This is the upper carriage of a bottle holder's lengthwise slide: it bears a tilting rail of about 5 kg through two parts fixed to its ends, 174 mm apart, and a squeegee's 30 N may act up to 110 mm beyond one end. It moves 44 mm on a saddle's 60 degree dovetail, 126 mm long, 32 mm wide at the root and 21 mm high, with a gib 5 mm thick (measured horizontally) on the -y flank and an M5 lock screw at mid-length, 15 mm above the carriage's underside. Each end part has two M5 screws 22 mm and two 4 mm dowels 9 mm to each side of the centre line, 30 mm up; the tilted rail comes down to 39.5 mm above the underside. We build 200 a year.

The rail's lowest position sets the height: 39 mm clears it by half a millimetre. The dovetail groove takes 21.5 mm of that, including 0.5 mm over the way, and leaves a 17.5 mm roof. The end holes, 30 mm up, lie in this roof.

The slide is a C45 block, 174 x 86 x 39 mm, milled with the groove right through. One side of the groove is cut 5 mm wider for the gib. At 86 mm width the thinner wall still has about 9.5 mm beside the top of the groove. The M5 lock thread goes through this wall.

Both ends get the same pattern: M5 threads 11 mm deep and blind dowel holes 6.5 mm deep. One drilling routine serves both, and the dowels fix the end parts sideways and in height, so the screws only clamp. The upper long edges have 2 mm chamfers.

The model, in build123d:

```python
"""Long slide."""

import math
from build123d import *

PITCH = {5: 0.8, 6: 1, 8: 1.25, 10: 1.5}
CORE = {5: 4.2, 6: 5, 8: 6.8, 10: 8.5}
LEAD_IN = 0.3
RUN = 0.04  # running play, added on each side of the groove
DOVETAIL_ANGLE = 60
FLANK = 1 / math.tan(math.radians(DOVETAIL_ANGLE))
LAND, WAY_ROOF = 1, 0.5  # blunted edges, and room over a way
GIB_T = 5
PLATE_SCREWS, PLATE_DOWELS = (-22, 22), (-9, 9)  # one pattern for the parts at both ends
PLATE_TAP = 11
DOWEL_D = 4
DOWEL_SEAT = 6.5
LONG_ROOT, LONG_H = 32, 21
TABLE_L = 174
TABLE_W = 86
TABLE_H = 39
TABLE_BEVEL = 2
TABLE_HOLES_Z = 30
LOCK_SCREW_Z = 15
UP, DOWN = (Align.CENTER, Align.CENTER, Align.MIN), (Align.CENTER, Align.CENTER, Align.MAX)
EAST = (1, 0, 0)
WEST = (-1, 0, 0)
SOUTH = (0, -1, 0)


def facing(normal, points):
    """Places on a face, each with its z pointing out of it."""
    return Locations(*[Plane(point, z_dir=normal) for point in points])


def drilled(d, depth):
    Cylinder(d / 2, depth, align=DOWN, mode=Mode.SUBTRACT)


def seat(d, depth):
    """A hole with a lead-in."""
    drilled(d, depth)
    Cone(d / 2, d / 2 + LEAD_IN, LEAD_IN, align=DOWN, mode=Mode.SUBTRACT)


def tapped(d, depth, drill=None):
    """A blind thread, drilled three pitches deeper unless said otherwise."""
    seat(d, depth)
    drilled(CORE[d], drill or depth + 3 * PITCH[d])


def outline(points, plane=Plane.XZ):
    """A sketch through corners (u, v), or (u, v, radius) where one is rounded."""
    with BuildSketch(plane) as sketch:
        with BuildLine():
            Polyline(*[p[:2] for p in points], close=True)
        make_face()
        for u, v, radius in [p for p in points if len(p) > 2]:
            fillet(sketch.vertices().sort_by_distance((u, v, 0))[0], radius)
    return sketch.sketch


def groove_section(root, height, room=0):
    """The groove over a way; the gib lies on its negative side."""
    roof = height + WAY_ROOF
    side = lambda half: [(half + LAND * FLANK, 0), (half + LAND * FLANK, LAND), (half + roof * FLANK, roof)]
    return side(root / 2 + RUN) + [(-u, v) for u, v in reversed(side(root / 2 + RUN + GIB_T + room))]


with BuildPart() as slide:
    Box(TABLE_L, TABLE_W, TABLE_H, align=UP)
    chamfer(slide.edges().filter_by(Axis.X).group_by(Axis.Z)[-1], TABLE_BEVEL)
    extrude(outline(groove_section(LONG_ROOT, LONG_H), Plane.YZ), TABLE_L / 2, both=True, mode=Mode.SUBTRACT)
    with facing(SOUTH, [(0, -TABLE_W / 2, LOCK_SCREW_Z)]):
        seat(5, (TABLE_W - LONG_ROOT) / 2)
    for end in (WEST, EAST):
        with facing(end, [(end[0] * TABLE_L / 2, y, TABLE_HOLES_Z) for y in PLATE_SCREWS]):
            tapped(5, PLATE_TAP)
        with facing(end, [(end[0] * TABLE_L / 2, y, TABLE_HOLES_Z) for y in PLATE_DOWELS]):
            seat(DOWEL_D, DOWEL_SEAT)

result = slide.part
```
